This flat plate is the backbone of a 210 g camera drone. We need 3,000 a year, cheaply, and it mustn't shield the 5.8 GHz antennas above. From the centre, x left and y aft in mm:
- Motors on top at (±53.5, −39) and (±50.5, 39): four M2 screws on a 9 mm circle, 45° to the approach line. The shaft's end, 1.5 mm across, stands 0.6 mm below the motor.
- A guard under each motor lets the plate approach only from inboard, on a line that runs outward 18° toward the nose at the front and 16° toward the tail at the rear, measured from x.
- Boards: M2, 20 × 20 mm, centred at (0, −1).
- Posts: M2 from below at (±13.3, −35) and (0, 40).
- A 30 mm wide battery lies flat underneath, with a 15 mm strap round both at y = −1. A USB plug passes there, outside x = 17.
- A tie at y = 31 holds two 2.3 mm leads at x = ±4.4.
- Camera cheeks hang ahead of y = −40.

Each motor lifts 1.6 N; a bump puts 32 N on a guard, level, 18 mm above the plate's middle.

Phenolic laminate is cheap and lets radio through, and a flat plate can be drilled and routed without tooling. I make it 3 mm thick with 6 mm arms. Thrust on a 33 mm lever gives 1.6 × 33/9 = 6 MPa. The bump bends an arm sideways (32 × 33/18 = 59 MPa) and flatwise (32 × 18/9 = 64 MPa): at worst 87 together, against about 100. A fall can still break it.

Each arm ends in a five-pointed pad with four 2.2 mm holes and a 4.8 mm centre hole that clears the shaft. The seven board and post holes are countersunk from below, so no head touches the battery. A 27 mm waist takes the strap and leaves room for the USB plug. Two prongs reach forward to y = −40 for the front posts, with an open bay between them. Holes at x = ±6 take the tie outside its leads. Windows have 1.1 mm corner radii for the router.

The model, in FreeCAD:

```python
"""Bottom plate."""

import math
import FreeCAD as App
import Part
from FreeCAD import Vector

SIDES = (1, -1)
UP = Vector(0, 0, 1)
M2_CLEAR = 2.2
SUNK_HEAD = 4.5
FRONT_ROTOR, FRONT_SWEEP = (53.5, -39), -18
REAR_ROTOR, REAR_SWEEP = (50.5, 39), 16
MOTOR_CIRCLE, SHAFT_CLEAR = 9, 4.8  # standard motor face: four M2 on a 9 mm circle
PLATE_T, ARM_W, WAIST, ROUTED_R = 3, 6, 13.5, 1.1
PAD_TIP, PAD_OUTER, PAD_INNER, PAD_NECK, PAD_POINT_R = 10.6, (7.4, 48), (6.6, 123), 12, 0.6  # points: radius, angle
PAD_HOLLOW, FRONT_ROOTS, REAR_ROOTS = 0.8, (29, 32), (27, 33)  # roots: where an arm's two edges start to curve, from its rotor
PRONG_IN, PRONG_OUT, PRONG_Y, BAY_Y, BAY_CORNER, WAIST_Y = 10.5, 17, -40, -28.8, -33.2, (-13, 16)
HEEL, HEEL_HOLLOW, TAIL_HALF, TAIL_ROOT, TAIL_Y = (11, 35.6), 0.7, 3.5, 44, 49  # the tail's end
STACK, STACK_Y = 20, -1  # standard board stack: four M2 on 20 x 20
SPARE_HOLES = [(9.7, -25), (10.5, 31.5)]
LEAD_TIE = (6, 31)  # a hole each side for the tie round the battery leads
DECK_WINDOW = [(2.2, 1), (4.9, -2), (7.2, 0), (7.2, 12), (4.9, 14), (2.2, 12)]
TAIL_WINDOW = [(3, 22.8), (5, 25.3), (3, 27.8)]
FRONT_POST, TAIL_POST = (13.3, -35), (0, 40)
POSTS = [(s * FRONT_POST[0], FRONT_POST[1]) for s in SIDES] + [TAIL_POST]


def polar(radius, angle):
    return Vector(radius * math.cos(math.radians(angle)), radius * math.sin(math.radians(angle)), 0)


def flipped(points):
    return [(-x, y) for x, y in reversed(points)]


def arm_place(x, y, angle):
    return App.Placement(Vector(x, y, 0), App.Rotation(UP, angle))


ARMS = [arm_place(*FRONT_ROTOR, FRONT_SWEEP), arm_place(*REAR_ROTOR, REAR_SWEEP),
        arm_place(-FRONT_ROTOR[0], FRONT_ROTOR[1], 180 - FRONT_SWEEP), arm_place(-REAR_ROTOR[0], REAR_ROTOR[1], 180 - REAR_SWEEP)]
MOTOR_HOLES = [polar(MOTOR_CIRCLE / 2, 45 + 90 * k) for k in range(4)]
STACK_HOLES = [(s * STACK / 2, STACK_Y + t * STACK / 2) for s in SIDES for t in SIDES]
SUNK_HOLES = STACK_HOLES + POSTS
BOTTOM_HOLES = [tuple(arm.multVec(hole))[:2] for arm in ARMS for hole in MOTOR_HOLES] + SUNK_HOLES + [(s * x, y) for x, y in [*SPARE_HOLES, LEAD_TIE] for s in SIDES]


def tangent_arc(start, end, tangent):
    """Arc from start to end that leaves start along the tangent."""
    chord = end - start
    length = chord.Length
    along = Vector(tangent).normalize()
    across = Vector(chord).normalize()
    middle = start + (along + across) * (length / (2 * (1 + along.dot(across))))
    return Part.Arc(start, middle, end).toShape()


def sagitta_arc(start, end, sagitta):
    """Arc from start to end that bulges to the left by the sagitta."""
    chord = end - start
    left = Vector(-chord.y, chord.x, 0).normalize()
    return Part.Arc(start, (start + end) * 0.5 + left * sagitta, end).toShape()


def arm_outline(arm, front_root, rear_root):
    """Draws one arm with its five-pointed pad; the roots are distances from the rotor. Gives the edges, the two root points and the pad's points."""
    points = [polar(PAD_INNER[0], -PAD_INNER[1]), polar(PAD_OUTER[0], -PAD_OUTER[1]), polar(PAD_TIP, 0), polar(*PAD_OUTER), polar(*PAD_INNER)]
    points = [arm.multVec(p) for p in points]
    edges, ends = [], []
    for side, root, point in ((-1, front_root, points[0]), (1, rear_root, points[-1])):
        neck = arm.multVec(Vector(-PAD_NECK, side * ARM_W / 2, 0))
        ends.append(arm.multVec(Vector(-root, side * ARM_W / 2, 0)))
        edges.append(Part.makeLine(ends[-1], neck))
        edges.append(tangent_arc(neck, point, neck - ends[-1]))
    for a, b in zip(points, points[1:]):
        edges.append(sagitta_arc(a, b, PAD_HOLLOW))
    return edges, ends[0], ends[1], points


def upright_edges(solid):
    return [e for e in solid.Edges if abs(e.CenterOfMass.z - PLATE_T / 2) < 0.01]


def corners_near(solid, places, within=0.01):
    """Upright edges at the places, on both sides of the plate."""
    found = []
    for e in upright_edges(solid):
        spot = Vector(abs(e.CenterOfMass.x), e.CenterOfMass.y, 0)
        if any((spot - p).Length < within for p in places):
            found.append(e)
    return found


def make_window(points):
    corners = [Vector(x, y, 0) for x, y in points]
    window = Part.Face(Part.makePolygon(corners + corners[:1])).extrude(UP * PLATE_T)
    return window.makeFillet(ROUTED_R, upright_edges(window))


def make_bottom_plate():
    front_edges, nose_a, nose_b, front_points = arm_outline(ARMS[0], *FRONT_ROOTS)
    rear_edges, tail_a, tail_b, rear_points = arm_outline(ARMS[1], *REAR_ROOTS)
    bay, waist, tail = Vector(PRONG_IN, BAY_CORNER, 0), [Vector(WAIST, y, 0) for y in WAIST_Y], Vector(TAIL_HALF, TAIL_ROOT, 0)
    prong_in, prong_out = Vector(PRONG_IN, PRONG_Y, 0), Vector(PRONG_OUT, PRONG_Y, 0)
    heel = Vector(HEEL[0], HEEL[1], 0)
    tail_end = Vector(TAIL_HALF, TAIL_Y - TAIL_HALF, 0)

    half = front_edges + rear_edges + [
        Part.makeLine(bay, prong_in),
        Part.makeLine(prong_in, prong_out),
        tangent_arc(nose_a, prong_out, polar(-1, FRONT_SWEEP)),
        tangent_arc(nose_b, waist[0], polar(-1, FRONT_SWEEP)),
        Part.makeLine(*waist),
        tangent_arc(tail_a, waist[1], polar(-1, REAR_SWEEP)),
        tangent_arc(tail_b, heel, polar(-1, REAR_SWEEP)),
        sagitta_arc(heel, tail, HEEL_HOLLOW),
        Part.makeLine(tail, tail_end),
    ]
    other_half = Part.Compound(half).mirror(Vector(0, 0, 0), Vector(1, 0, 0)).Edges
    # the bay and the tail's end run across the middle
    middle = [
        Part.Arc(Vector(-bay.x, bay.y, 0), Vector(0, BAY_Y, 0), bay).toShape(),
        Part.Arc(tail_end, Vector(0, TAIL_Y, 0), Vector(-tail_end.x, tail_end.y, 0)).toShape(),
    ]
    outline = Part.Wire(Part.sortEdges(half + other_half + middle)[0])
    plate = Part.Face(outline).extrude(UP * PLATE_T)
    plate = plate.makeFillet(PAD_POINT_R, corners_near(plate, front_points + rear_points + [prong_in, prong_out]))
    plate = plate.makeFillet(2 * ROUTED_R, corners_near(plate, [bay, *waist, tail]))

    windows = [make_window(DECK_WINDOW), make_window(flipped(DECK_WINDOW)), make_window(TAIL_WINDOW + flipped(TAIL_WINDOW))]
    holes = [Part.makeCylinder(M2_CLEAR / 2, PLATE_T, Vector(x, y, 0)) for x, y in BOTTOM_HOLES]
    holes += [Part.makeCylinder(SHAFT_CLEAR / 2, PLATE_T, arm.Base) for arm in ARMS]
    plate = plate.cut(windows + holes)

    heads = [Part.makeCone(SUNK_HEAD / 2, 0, SUNK_HEAD / 2, Vector(x, y, 0)) for x, y in SUNK_HOLES]
    return plate.cut(heads)  # the heads lie flush over the battery


result = make_bottom_plate()
Part.show(result)
```
